- Encloses the rear of an air-cooled vacuum pump, guards its fan and guides the fan's air over the finned housing.
- Datum: rear face of the frame's flange, 300 mm across, and the shaft axis. Depth runs rearwards; angles anticlockwise from the right, seen from the motor.
- The flange has four 4.5 mm holes at radius 143.5, from 45°.
- The housing's lugs reach radius 145; its fins end at depth 144.
- The fan is 196 mm across, with blades at depth 149 to 165 and a shaft screw to 177. It draws air from the rear.
- Port blocks stick out on the left, from 16 mm below the axis to 75 above, at depth 1 to 95. A 17 mm fitting sticks out at 120°, depth 17.
- It must come off rearwards with those lines connected.
- The base deck lies 160 mm below the axis.
- Handling loads; 5 to 40 °C room.
- Quantity: 1,000 a year.

Guard, air guide and screw points all belong to one shell here, and a single PC-ABS moulding makes them in one shot. That is what repays a mould at 1,000 a year.

The shell is 202 mm deep with a 3 mm wall and 1° of draft. Two notches take the port blocks and the fitting. Both are open at the rim, so the cowl slides off past connected lines.

A shroud of 100.5 mm radius surrounds the fan with just under 3 mm of room. It runs from the end wall to 3 mm short of the fins, so little air slips back round the blade tips.

The end grille has seven rings of 6 mm slots. About half the area inside the shroud is open, yet a finger won't pass.

Four bosses take tapping screws in 3.3 mm pilots, 14 mm deep. Behind each, a flute in the outside takes away the thick plastic that would sink. Low beads run along both sides.

The part in CadQuery (millimetres):

```python
"""Cowl. z = 0 is the rear face of the frame's flange and Z points at the motor, so depth is -z."""

from math import cos, degrees, radians, sin, tan
import cadquery as cq

DRAFT = 1
PURGE_ANGLE = 120
FRAME_R = 150
COWL_L, COWL_WALL, COWL_DOME, COWL_SCREW_R, COWL_BOSS_L, COWL_PILOT = 202, 3, 35, 143.5, 14, 3.3
SHROUD_R, SHROUD_L, SHROUD_ROOT, SHROUD_TAPER = 100.5, 52, 2.5, 0.5


def polar(r, angle, centre=(0, 0)):
    return centre[0] + r * cos(radians(angle)), centre[1] + r * sin(radians(angle))


def ring_of(r, count, first=0):
    return [polar(r, first + k * 360 / count) for k in range(count)]


COWL_SCREWS = ring_of(COWL_SCREW_R, 4, 45)


def turned(outline):
    return cq.Workplane("XZ").polyline(outline).close().revolve(360, (0, 0, 0), (0, 1, 0))


def boss(r, z0, z1, taper):
    return turned([(0, z0), (r, z0), (r - abs(z1 - z0) * tan(radians(taper)), z1), (0, z1)])


def about_z(part, angle):
    return part.rotate((0, 0, 0), (0, 0, 1), angle)


def cowl_form(inset):
    """The cowl's outside, or its inside one wall further in. Four flutes core out the screw bosses."""
    form = boss(FRAME_R - inset, 0, inset - COWL_L, DRAFT).edges("<Z").fillet(COWL_DOME - inset)
    start, end, width = COWL_SCREW_R - 4.2 - inset, 170, 8.4 + 2 * inset
    top = 0 if inset else -COWL_BOSS_L
    flute = (
        cq.Workplane("XY", origin=(0, 0, -COWL_L))
        .center((start + end) / 2, 0)
        .slot2D(end - start, width)
        .extrude(top + COWL_L, taper=0.6)
    )
    for angle in (45, 135, 225, 315):
        form = form.cut(about_z(flute, angle))
    return form


COWL_NOTCHES = [(180, -29.5, 97, 99), (PURGE_ANGLE, 0, 24, 34)]  # angle, offset, width, depth

cowl = cowl_form(0)

bead = (
    cq.Workplane("XZ")
    .moveTo(0, 2)
    .lineTo(3, 2)
    .lineTo(2.8, -150)
    .radiusArc((0, -152.8), 2.8)
    .close()
    .revolve(360, (0, 0, 0), (0, 1, 0))
    .rotate((0, 0, 0), (0, 1, 0), DRAFT)
    .translate((FRAME_R - 2, 0, 0))
)
for side in (0, 180):
    for a in range(-39, 40, 6):
        if side == 0 or not -34 < a < 10:
            cowl = cowl.union(about_z(bead, side + a))
cowl = cowl.cut(cq.Workplane("XY").circle(200).extrude(5))

cowl = cowl.cut(cowl_form(COWL_WALL))
for angle, offset, width, depth in COWL_NOTCHES:
    notch = cq.Workplane("XY").center(135, offset).rect(50, width).extrude(-depth, taper=DRAFT)
    cowl = cowl.cut(about_z(notch, angle))
for x, y in COWL_SCREWS:
    cowl = cowl.cut(boss(COWL_PILOT / 2, 0, -COWL_BOSS_L, 0.5).translate((x, y, 0)))

root, tip = COWL_WALL - COWL_L, COWL_WALL - COWL_L + SHROUD_L  # a shroud round the fan, ending 3 mm short of the housing's fins
cowl = cowl.union(
    turned([
        (SHROUD_R, root),
        (SHROUD_R + SHROUD_ROOT, root),
        (SHROUD_R + SHROUD_ROOT - SHROUD_TAPER, tip),
        (SHROUD_R + SHROUD_TAPER, tip),
    ])
)

slope = COWL_WALL * tan(radians(3))
for r in range(28, 95, 11):  # end grille
    half = 30 - degrees(2.5 / r)
    wedge = (
        cq.Workplane("XY", origin=(0, 0, -COWL_L))
        .polyline([(0, 0), polar(FRAME_R, -half), polar(FRAME_R, half)])
        .close()
        .extrude(COWL_WALL, taper=3)
    )
    gap = turned([(r, -COWL_L), (r + 6, -COWL_L), (r + 6 - slope, root), (r + slope, root)]).intersect(wedge)
    for angle in range(0, 360, 60):
        cowl = cowl.cut(about_z(gap, angle))

result = cowl
```
